If the robot's carriage runs away, it ends up against a urethane bumper 28 mm across, one at each end of the beam. The carriage plate's end only meets the top of that bumper: its underside lies 3 mm above the bumper's axis. Design the piece that makes the bumper land on its whole face, flush with the plate's end.

From the bumper's axis, the beam's top is 24 mm below. A rail block's side is 16.5 mm to one side, and the drive belt's edge 39.5 mm to the other. Nothing may touch these. The plate is 12 mm thick. At the front end it also takes a bracket's M8 bolt from above, 8 mm from the bumper's axis towards the rail block and 12.5 mm from the plate's end. The blow is 26 J, which peaks at about 5.6 kN. We need 400 a year, the same for both ends.

About 64% of the bumper's face lies below the plate, so this piece takes some 3.6 kN of the blow. A plain block does it, sawn and milled from 6061 bar.

It is 17 high: 3 up to the plate and 14 down to the bumper's lower edge, which leaves 10 over the beam. Its outer side stops level with the bumper's, 2.5 from the rail block. Towards the belt there is room, so the width grows to 40 that way and both screws fit, clear of the bracket's bolt.

Two M6 screws go up into the plate with their heads sunk 6.5. The length of 16 leaves 2.5 beside the 11 mm sinks. At about 10 kN each the screws grip by roughly 1.2 kN apiece. They sit 5 and 19 to the belt's side of the bumper's axis, so the blow also twists the block and asks 3.6 x 19 / 14 = 4.9 kN of the nearer one. A hard blow may thus turn the block in its 0.3 clearance until the shanks bear, which sets its outer edge back by about 1.1. The nearer shank then sees some 240 MPa in shear, about half of what an 8.8 screw stands. That does no harm in a stop that works only in a fault.

The model, in FreeCAD:

```python
"""Striker. Hangs under the carriage plate, flush with its end, so that the bumper is met over its whole face.

Its origin lies in the middle of its underside, 14 below the bumper's axis and 6 to the belt's side of it; +Y points to the rail block."""

import FreeCAD as App
import Part
from FreeCAD import Vector


def grid(first, second):
    return [(a, b) for a in first for b in second]


CLEARANCE = {3: 3.4, 4: 4.5, 5: 5.5, 6: 6.6, 8: 9, 10: 11, 12: 13.5}
COUNTERBORE = {3: 6, 4: 8, 5: 10, 6: 11, 8: 15}
STRIKER_L = 16
STRIKER_W = 40
STRIKER_H = 17
STRIKER_SCREWS = grid((0,), (-13, 1))
UP = Vector(0, 0, 1)


def on_z(z, spots):
    return [Vector(a, b, z) for a, b in spots]


def drill(shape, points, way, diameter, depth):
    return shape.cut([Part.makeCylinder(diameter / 2, depth, p, way) for p in points])


def counterbore(shape, points, way, m, depth, sink):
    shape = drill(shape, points, way, CLEARANCE[m], depth)
    return drill(shape, points, way, COUNTERBORE[m], sink)


striker = Part.makeBox(STRIKER_L, STRIKER_W, STRIKER_H, Vector(-STRIKER_L / 2, -STRIKER_W / 2, 0))
striker = counterbore(striker, on_z(0, STRIKER_SCREWS), UP, 6, STRIKER_H, 6.5)

result = striker.removeSplitter()
Part.show(result)
```
